This part holds a loose M6 nut behind a 19-inch rack post and clips it into the post's square hole. Distances are from the hole's axis and the post's rear face.

- Hole 9.5 x 9.5 mm, in steel of 1.5 or 1.6 mm plus paint.
- Nut: 11 mm square, 4.2 mm thick, corner radius 1.5 mm. It sits behind the post, floats at least 0.3 mm each way, and may neither escape nor spin as the screw runs in.
- M6 screw on the axis, reaching up to 12.6 mm behind the post.
- An equipment ear is clamped against the front with 2.5 kN, through nut and post.
- The next holes along the post are as close as 12.7 mm and may be filled too.
- Fitted by hand from behind, under 30 N, and removable again; stays put without the screw.
- Dry indoor use.
- 2,000,000 a year.

The 12.7 mm hole step leaves little wall: 11 mm of nut, 0.4 mm of float each side and two 0.4 mm walls make 12.6 mm. That means steel strip. The sprung legs measure 13.5 mm across, so they go left and right, and four tabs close the other sides.

Each leg forms a shoulder behind the post, a neck through the hole and a lip in front. The necks span 9.7 mm free, so they press on the 9.5 mm hole. The channel is 1.9 mm, for post and paint. A 6.8 mm base hole passes the screw.

A pinch estimated at 25 N stresses the 4.0 mm of base beside that hole to 25 × 5.2 / (4.0 × 0.4² / 6) = 1,220 MPa. C45 at about 50 HRC yields near 1,500.

A progressive die forms it soft, with 0.6 mm inside radii, before hardening and zinc flake coating. The two base lugs are carrier remnants.

The eight inside corners where the base meets the tabs and legs have a 0.2 mm radius, because at 50 HRC hardening or a pinch can start a crack in a sharp one. The bends begin 0.2 mm from each corner, so the radius takes up all the room there.

CAD program (FreeCAD, mm):

```python
"""Cage. Origin on the hole's axis, at the base's outer face; Z runs forward, with the post's rear face at about 6.4. X runs along the post, and the legs stand at either end of Y."""

from math import cos, degrees, radians, sin, tan
import FreeCAD as App
import Part
from FreeCAD import Vector

STRIP = 0.4
BEND_R = 0.6  # 1.5 thicknesses, at the shoulders and necks too
TAB_SPAN = 12.6  # with the hooks left and right, cages stand in holes 12.7 apart
BASE_ACROSS, BASE_ALONG = 10.8, TAB_SPAN - 2 * (BEND_R + STRIP)  # flat between the leg bends, and between the tab bends
BASE_HOLE, CORNER_R = 6.8, 0.2
LUG_W, LUG_SPAN, LUG_ROOT_R, NOTCH_SPAN = 2, 11.6, 0.5, 10.2
TAB_W, TAB_PITCH, TAB_FLAT, TAB_CORNER_R = 2.4, 8, 2, 0.5
LEG_W, LIP_CORNER_R = 9, 0.2
TAPER_AT, HOOK_TAPER = 5.4, 17  # from this height the hook narrows: 8.4 wide where it enters the hole, 7 at the lip
BARB_W, BARB_H, BARB_R, BARB_OFFSET = 0.7, 0.2, 0.2, 1.2  # one on each lip, off its middle
TAB = [(90, TAB_FLAT)]
LEG = [
    (45, 0.4),  # heel
    (44, 4.1),  # leg
    (87, 0.4),  # shoulder: it lies flat between nut and post once the leg is sprung in
    (-91, 0.7),  # neck: the pair flares from 9.7 across and presses on the hole's edges, in sheet from 0.7 up
    (-74, 0.4),  # lip: 1.9 over the shoulder, for a post of 1.5 or 1.6 and its paint; on thinner sheet the ear presses it down
]


def make_flange(y, flats, width):
    """Bends and flats that run on along y from the base's edge; also gives the middle plane at their free edge."""
    z, heading = STRIP / 2, 0
    stations = [(y, z, heading)]  # along the middle of the sheet: start, then mid-bend, bend end and flat end
    for angle, length in flats:
        r = (BEND_R + STRIP / 2) * (1 if angle > 0 else -1)
        centre_y, centre_z = y - r * sin(heading), z + r * cos(heading)
        for turn in (heading + radians(angle) / 2, heading + radians(angle)):
            y, z = centre_y + r * sin(turn), centre_z - r * cos(turn)
            stations.append((y, z, turn))
        heading += radians(angle)
        y, z = y + length * cos(heading), z + length * sin(heading)
        stations.append((y, z, heading))

    lower, upper = (
        [Vector(-width / 2, py - side * sin(a), pz + side * cos(a)) for py, pz, a in stations]
        for side in (-STRIP / 2, STRIP / 2)
    )
    profile = []
    for i in range(1, len(lower), 3):
        profile.append(Part.Arc(lower[i - 1], lower[i], lower[i + 1]).toShape())
        profile.append(Part.makeLine(lower[i + 1], lower[i + 2]))
    profile.append(Part.makeLine(lower[-1], upper[-1]))
    for i in range(len(upper) - 1, 0, -3):
        profile.append(Part.makeLine(upper[i], upper[i - 1]))
        profile.append(Part.Arc(upper[i - 1], upper[i - 2], upper[i - 3]).toShape())
    profile.append(Part.makeLine(upper[0], lower[0]))
    flange = Part.Face(Part.Wire(profile)).extrude(Vector(width, 0, 0))
    free_edge = App.Placement(Vector(0, y, z), App.Rotation(Vector(1, 0, 0), degrees(heading)))
    return flange, free_edge


def corners(part, free_edge):
    """The two short edges at a flange's free end."""
    end = min(part.Faces, key=lambda f: f.CenterOfMass.distanceToPoint(free_edge.Base))
    return [e for e in end.Edges if e.Length < 2 * STRIP]


def plate(along, across):
    """A rectangle of sheet, centred on the base."""
    return Part.makeBox(along, across, STRIP, Vector(-along / 2, -across / 2, 0))


def upright_edges(part, along, across):
    """The edges through the sheet that lie inside a centred rectangle."""
    return [
        e for e in part.Edges
        if e.BoundBox.ZLength > STRIP / 2
        and abs(e.CenterOfMass.x) < along / 2
        and abs(e.CenterOfMass.y) < across / 2
    ]


tab, tab_edge = make_flange(BASE_ALONG / 2, TAB, TAB_W)
tab = tab.makeFillet(TAB_CORNER_R, corners(tab, tab_edge))

leg, lip_edge = make_flange(BASE_ACROSS / 2, LEG, LEG_W)
taper = Part.Face(Part.makePolygon([
    Vector(LEG_W / 2, -LEG_W, TAPER_AT),
    Vector(LEG_W / 2, -LEG_W, TAPER_AT + LEG_W),
    Vector(LEG_W / 2 - LEG_W * tan(radians(HOOK_TAPER)), -LEG_W, TAPER_AT + LEG_W),
    Vector(LEG_W / 2, -LEG_W, TAPER_AT),
])).extrude(Vector(0, 2 * LEG_W, 0))
hooked_leg = leg.cut(taper).cut(taper.mirror(Vector(0, 0, 0), Vector(1, 0, 0)))
hooked_leg = hooked_leg.makeFillet(LIP_CORNER_R, corners(hooked_leg, lip_edge))
barb = Part.Face(Part.makePolygon([
    Vector(BARB_OFFSET - BARB_W / 2, 0, -STRIP / 2),
    Vector(BARB_OFFSET + BARB_W / 2, 0, -STRIP / 2),
    Vector(BARB_OFFSET, BARB_H, -STRIP / 2),
    Vector(BARB_OFFSET - BARB_W / 2, 0, -STRIP / 2),
])).extrude(Vector(0, 0, STRIP))
tip = max(barb.Edges, key=lambda e: e.CenterOfMass.y)
barb = barb.makeFillet(BARB_R, [tip])
barb.Placement = lip_edge
hooked_leg = hooked_leg.fuse(barb).removeSplitter()

# tabs and legs start overlong and are cut off at the bends, since CORNER_R takes up the whole step there
cage = plate(NOTCH_SPAN, TAB_PITCH).fuse(plate(LEG_W, 2 * BASE_ACROSS))
for y in (-TAB_PITCH / 2, TAB_PITCH / 2):
    cage = cage.fuse(plate(2 * BASE_ALONG, TAB_W).translated(Vector(0, y, 0)))
cage = cage.removeSplitter()
# inside corners at tabs and legs
bend_roots = upright_edges(cage, BASE_ALONG, BASE_ACROSS)
cage = cage.makeFillet(CORNER_R, bend_roots)
cage = cage.common(plate(BASE_ALONG, BASE_ACROSS))
cage = cage.fuse(plate(LUG_SPAN, LUG_W)).removeSplitter()
# inside corners at lugs
lug_roots = upright_edges(cage, NOTCH_SPAN + 0.2, LUG_W + 0.2)
cage = cage.makeFillet(LUG_ROOT_R, lug_roots)
cage = cage.cut(Part.makeCylinder(BASE_HOLE / 2, STRIP))

for angle in (0, 180):
    cage = cage.fuse(hooked_leg.rotated(Vector(0, 0, 0), Vector(0, 0, 1), angle))
for y in (-TAB_PITCH / 2, TAB_PITCH / 2):
    for angle in (90, 270):
        cage = cage.fuse(tab.rotated(Vector(0, 0, 0), Vector(0, 0, 1), angle).translated(Vector(0, y, 0)))

result = cage.removeSplitter()
Part.show(result)
```
